Close the rear opening of a vacuum pump's cast housing, 100.6 × 163.6 mm outside, with a lid that also carries and cools the electronics; the pump stands upright in rooms up to 40 °C, and we build 3,000 a year. In mm from the opening's centre, the housing has M3 threads 45.5 to each side, 77 up and down; a power supply (80 × 56, 280 g, M3 holes 72 × 48 apart) sits 36.5 up, and an inverter board (82 × 74, M3 holes 74 × 66 apart) 32.5 down. The supply draws 165 W at an estimated 90% efficiency, so about 16 W must leave through its flat base, which may reach 85 °C; air blown through the housing has to get out past the board, and an earth tab needs an M4 screw 24 to the right, seen from behind, and 71.5 up.

The lid is the supply's heat sink, so I die cast it in A380, which forms ribs, posts and vents in one shot.

Thirteen ribs, 5 mm high at 8 mm pitch, more than double the outer surface. They stand upright, so warm air can rise between them. The outer two are shorter and leave room for the heads of the corner screws. Whether the supply's base stays below 85 °C in a 40 °C room is to be tested. The ribs behind it get nearly as hot as the base, and bare metal burns a hand at a touch from about 65 °C, so the lid carries a hot-surface sign (ISO 7010-W017), a polyester sticker 25 mm wide that stands 120 °C. The gaps between ribs are only 5.8 mm wide, so the middle three ribs stop 23.5 mm short of the top and leave the sign a flat place, in plain sight from behind. That costs about 2% of the outer surface.

The wall is 2.5 mm thick. Under the supply a pad adds 2 mm, which gives its M3 screws 4.5 mm of thread. Those holes come out between ribs.

The board stands on four posts 6 mm high. They hold 5.5 mm of thread without piercing the wall, and they let air in behind the board. It leaves there through eight slots, 56 × 3 mm, set between the ribs. The gap round the board's edge is larger than the slots together, so it does not choke them. An 8 mm post takes the M4 earth screw in the same way.

The part in CadQuery (millimetres):

```python
"""Rear cover. x points out of the housing from its rear edge, y to the right seen from behind, z up; the opening's centre is at y = 0, z = 92.5."""

import math
import cadquery as cq

DRAFT = 1


def corners(x, y):
    return [(x, y), (-x, y), (-x, -y), (x, -y)]


def slope(degrees):
    return math.tan(math.radians(degrees))


CASE_L = 102
CASE_W = 97
CASE_Z = (12.5, 172.5)
CASE_R = 8
CASE_WALL = 2.5
CORNER_IN = 4.8
LID_EARTH_AT = (24, 164)
EARTH_H = 8
LID_RIBS, LID_PITCH, LID_RIB_H, LID_POST_H = 13, 8, 5, 6
SIGN_H = 23  # flat place for the hot-surface sign, 25 wide
PSU_Z = 129
PSU_SIZE = (80, 56, 34)
PSU_HOLES = (72, 48)
PSU_PAD = 2
BOARD_Z = 60
BOARD_HOLES = (74, 66)
GROW = CASE_L * slope(DRAFT)
LID_SCREWS = [(s * (CASE_W / 2 + GROW - CORNER_IN), z) for s in (1, -1) for z in (CASE_Z[0] - GROW + CORNER_IN, CASE_Z[1] + GROW - CORNER_IN)]
LID_POSTS, PSU_SCREWS = [[(y, middle + z) for y, z in corners(a / 2, b / 2)] for middle, (a, b) in ((BOARD_Z, BOARD_HOLES), (PSU_Z, PSU_HOLES))]


def tapped(d, pitch, depth, spare=2):
    """A blind tapped hole, along +x from x = 0."""
    core = d - pitch
    return (
        cq.Workplane("XY")
        .polyline([
            (0, 0),
            (0, d / 2),
            (depth, d / 2),
            (depth, core / 2),
            (depth + spare, core / 2),
            (depth + spare + core / 2 * slope(20), 0),
        ])
        .close()
        .revolve(360, (0, 0, 0), (1, 0, 0))
    )


def pins(places, x, d, length, angle):
    """Drafted pins along x, from the plane x."""
    return cq.Workplane("YZ", origin=(x, 0, 0)).pushPoints(places).circle(d / 2).extrude(length, taper=angle)


def drafted_box(width, heights, radius, x, length, angle):
    """A box with round edges along x, from the plane x."""
    end = cq.Sketch().rect(width, heights[1] - heights[0]).vertices().fillet(radius)
    return cq.Workplane("YZ", origin=(x, 0, sum(heights) / 2)).placeSketch(end).extrude(length, taper=angle)


def rear_cover_casting():
    low, high = CASE_Z[0] - GROW, CASE_Z[1] + GROW
    lid = drafted_box(CASE_W + 2 * GROW + 0.6, (low - 0.3, high + 0.3), CASE_R + GROW, 0, CASE_WALL, 2)
    for k in range(LID_RIBS):
        top = high - SIGN_H if abs(k - LID_RIBS // 2) < 2 else high  # the middle three end below the sign
        rib = (
            cq.Workplane("YZ", origin=(CASE_WALL, (k - LID_RIBS // 2) * LID_PITCH, (low + top) / 2))
            .slot2D(top - low - (20 if k in (0, LID_RIBS - 1) else 1), 2.2, 90)
            .extrude(LID_RIB_H, taper=3)
        )
        lid = lid.union(rib)
    lid = lid.union(pins(LID_POSTS, 0, 7, -LID_POST_H, 2))
    lid = lid.union(pins([LID_EARTH_AT], 0, 9, -EARTH_H, 2))
    lid = lid.union(drafted_box(PSU_SIZE[0], (PSU_Z - PSU_SIZE[1] / 2, PSU_Z + PSU_SIZE[1] / 2), 2, 0, -PSU_PAD, 5))
    vents = (
        cq.Workplane("YZ", origin=(CASE_WALL, 0, BOARD_Z))
        .rarray(LID_PITCH, 1, 8, 1)
        .slot2D(56, 3, 90)
        .extrude(-CASE_WALL, taper=3)
    )
    return lid.cut(vents).cut(pins(LID_SCREWS, CASE_WALL, 3.8, -CASE_WALL, 3))


lid = rear_cover_casting()
for y, z in LID_POSTS:
    lid = lid.cut(tapped(3, 0.5, 5.5, 1).translate((-LID_POST_H, y, z)))
lid = lid.cut(
    cq.Workplane("YZ", origin=(-PSU_PAD, 0, 0))
    .pushPoints(PSU_SCREWS)
    .circle(3 / 2)  # tapped M3
    .extrude(PSU_PAD + CASE_WALL)
)
lid = lid.cut(tapped(4, 0.7, 7.5, 1).translate((-EARTH_H, *LID_EARTH_AT)))

result = lid
```
